- Carries the alternating field of a four-pole, 50 Hz motor and holds its windings.
- Datum: front face of the core, z = 0, on the motor axis; length 70 mm.
- Housing: seat 83 JS7 over the full length. The core must stay tight in it when running heat takes 0.05 mm of the fit.
- Rotor: Ø48.4, running in the bore with a 0.3 mm gap.
- Windings: two phases, 90 electrical degrees apart. Each phase needs 504 wires of 0.35 mm under each pole, inserted from the bore, filling less than half of the room for them.
- Four M3 tie screws run the full length at radius 39.7, at 45° and every 90° from there.
- Insulation runs up to 120 °C.
- 30,000 cores a year.

An alternating field would drive eddy currents through solid steel, so the core is a stack of 0.5 mm M400-50A sheets, stamped and interlocked.

I use 24 slots, three for each phase under each pole, which puts 168 wires in a slot. That is 16 mm² of copper in about 40 mm², a fill of 0.40. The slots widen outwards so that the teeth between them keep an even 2.5 mm, and their round bottoms suit a bent liner. A 2 mm mouth lets the wires in from the bore.

The outside is ground to 83.10 mm, 0.1 mm over the seat, so half the grip remains when hot. The bore is 49 mm.

The tie screws pass through open notches in the rim, each in line with a tooth, where the yoke has most metal around it. There 5.3 mm of yoke remains, against 7.75 mm elsewhere.

The model, in build123d:

```python
"""Stator core."""

from math import cos, radians, sin, tan
from build123d import *

CLEAR = {3: 3.4, 4: 4.5, 6: 6.6}
TIGHT = {12: 0.03, 15: 0.025, 83: 0.1}
TIE_R = 39.7
TIE_BOSS = 6
STACK_L = 70
STATOR_D = 83
STATOR_BORE = 49
SLOTS = 24
SLOT_START = 25.3
SLOT_AT = 31
SLOT_R = 2.8
SLOT_MOUTH = 2
SLOT_PITCH = 360 / SLOTS


def slot(start, inset):
    """A round-bottomed stator slot on +x, between parallel teeth."""
    r, lean = SLOT_R - inset, radians(SLOT_PITCH / 2)
    x, y, neck = SLOT_AT - r * sin(lean), r * cos(lean), r / cos(lean) - (SLOT_AT - start) * tan(lean)
    with BuildSketch() as section:
        with BuildLine():
            Polyline((x, y), (start, neck), (start, -neck), (x, -y))
            ThreePointArc((x, -y), (SLOT_AT + r, 0), (x, y))
        make_face()
    return section.sketch


stock = 0

with BuildPart() as core:
    with BuildSketch():
        Circle((STATOR_D + TIGHT[STATOR_D]) / 2 + stock)
        Circle(STATOR_BORE / 2, mode=Mode.SUBTRACT)
        with PolarLocations(0, SLOTS, SLOT_PITCH / 2):
            add(slot(SLOT_START, 0), mode=Mode.SUBTRACT)
            Rectangle(SLOT_AT, SLOT_MOUTH, align=(Align.MIN, Align.CENTER), mode=Mode.SUBTRACT)
        with PolarLocations(TIE_R + TIE_BOSS / 2, 4, 45):
            SlotCenterToCenter(TIE_BOSS, CLEAR[3], mode=Mode.SUBTRACT)
    extrude(amount=STACK_L)

result = core.part
```
